This part backs one upright edge of a service opening in an oven's side, so that a flush cover can't be pushed in and nothing reaches live parts through the gap beside it. The opening is 581 wide and 634 high in 1.5 mm steel skin; the cover, also 1.5 mm, leaves a 1 mm gap all round. Measured up from the opening's lower edge, a flange of the base fills the space behind the skin to 10 mm, and a cross strip begins at 612. Beside the opening there are 20 mm of free skin. The cover's weight hangs elsewhere; a hand leaning on it may press with 100 N, shared by both sides. The oven needs two, so 1,200 a year.

All that is asked is a flat land behind the cover's edge. A plain strip does this without a fold in the skin, which would need a joggle to bring the cover flush.

I cut it 26 mm wide from 1.5 mm DC01, the gauge of the skin. Of the width, 16 mm is welded behind the skin and 10 stands in the opening. The cover then overlaps it by 9 mm after the 1 mm gap. Spot welds join two equal sheets, which is the easy case, but in 1.5 mm sheet a full spot wants a lap of about 16, or it spits at the edge. A strip 20 wide, with half behind the skin, would give it only 10. The 20 mm of free skin has room for the 16, with 4 to spare.

The strip is 600 long. It runs from 11 to 611, so it ends 1 mm under the cross strip and 1 above the base's flange. Centred between top and bottom of the opening it would be 588 long and end 13 above the flange. Over those 13 mm the 1 mm gap would stay open, too narrow for a finger but not for a thin wire, which could reach live parts there. The 1 mm left at each end is stopped with silicone sealant after coating, wiped flush so that the cover still lies flat. The 50 N on each side spread over its whole length, so thickness is not in question. Corners are rounded by 1 mm, and it is coated with the cabinet.

The model, in CadQuery:

```python
"""Cover ledge.

The origin lies on one face, in the middle of its width, 3 outside the opening's side edge and 317 above its lower edge; y runs up.
The heights below are from the floor, where the opening's lower edge is at 102.
"""

import cadquery as cq

HEIGHT = 674
BOTTOM = 82  # underside of the oven's cabinet, above the floor
MID_Z = BOTTOM + HEIGHT / 2
SHEET = 1.5
LEDGE_W = 26  # 16 behind the skin, for spot welds, and 10 in the opening
SILL = 30  # height of the base's flange
LINTEL_Z = 714
END_GAP = 1  # to flange and cross strip; sealed after coating

w = LEDGE_W
low = BOTTOM + SILL + END_GAP - MID_Z
high = LINTEL_Z - END_GAP - MID_Z
h = high - low
t = SHEET
r = 1

result = (
    cq.Workplane("XY", origin=(0, (low + high) / 2, 0))
    .box(w, h, t, centered=(True, True, False))
    .edges("|Z")
    .fillet(r)
)
```
